This ring sets the distance between two fixed vane rows in a turbomolecular pump and keeps them centred. Zero is the underside of the lower vane row.

The lower row is two half discs, 276 mm outside and 1 mm thick. They lie on a spigot of 276.24 mm diameter, which stands 3 mm above a 291.6 mm shoulder. The next row must lie at 27 mm. The ring above that row has a lip of 276.4 mm bore, which reaches down to 24.2 mm.

One blade row, 256 mm across, spins inside and needs 1.4 mm at its tips. The ring must lower over the blades from above, and a housing of 292 mm bore then drops over it. A rubber ring presses the stack together from the top, and that force must pass through the half discs. Process gas with chlorine touches it. We build 800 a year.

A stack stays true only if each ring finds the one below, so this one has a lip at the bottom and a spigot at the top. It's turned from 6061-T6 tube.

The lip's 276.4 mm bore goes round both half discs and the spigot under them, with 0.08 mm of play a side on the spigot. It ends 2.8 mm below zero, 0.2 mm short of the shoulder. The clamping force therefore has to go through the 1 mm sheets, which are held over a width of 8.5 mm.

At the top, a 276.24 mm spigot rises 3 mm from a shoulder at 24 mm and carries the next row at 27. The 259 mm bore passes over the blades with 1.5 mm a side. The outside is 291.6 mm, so the housing slides over the ring with 0.2 mm a side, and the ring is centred by the spigots alone.

CAD program (FreeCAD, mm):

```python
"""Upper spacer. Z = 0 is the lower end of the lip, 2.8 mm below the underside of the lower vane row."""

import FreeCAD as App
import Part
from FreeCAD import Vector

SLIP = 0.16


def steps(z, *lengths):
    """Points (r, z) of a stepped face, from z upward: each (diameter, where it ends)."""
    starts = [z] + [top for _, top in lengths]
    return [(d / 2, at) for (d, top), start in zip(lengths, starts) for at in (start, top)]


ROW_GAP = 1.5
BLADE_H, VANE_H = 13, 11
CHANNEL_D, RIM_SEAT_D, STACK_D, STACK_PLAY = 259, 276.4, 292, 0.4  # the housing stays clear of the stack, and presses it through a rubber ring
NEST = 3
LIP = 2.8
SHEET = 1

h = VANE_H + BLADE_H + 2 * ROW_GAP
outside = steps(-LIP, (STACK_D - STACK_PLAY, h - NEST), (RIM_SEAT_D - SLIP, h))
bore = steps(-LIP, (RIM_SEAT_D, SHEET), (CHANNEL_D, h))

# A half section on its own origin
points = [Vector(r, 0, z + LIP) for r, z in outside + bore[::-1]]
section = Part.Face(Part.makePolygon(points + points[:1]))

result = section.revolve(Vector(0, 0, 0), Vector(0, 0, 1), 360)
Part.show(result)
```
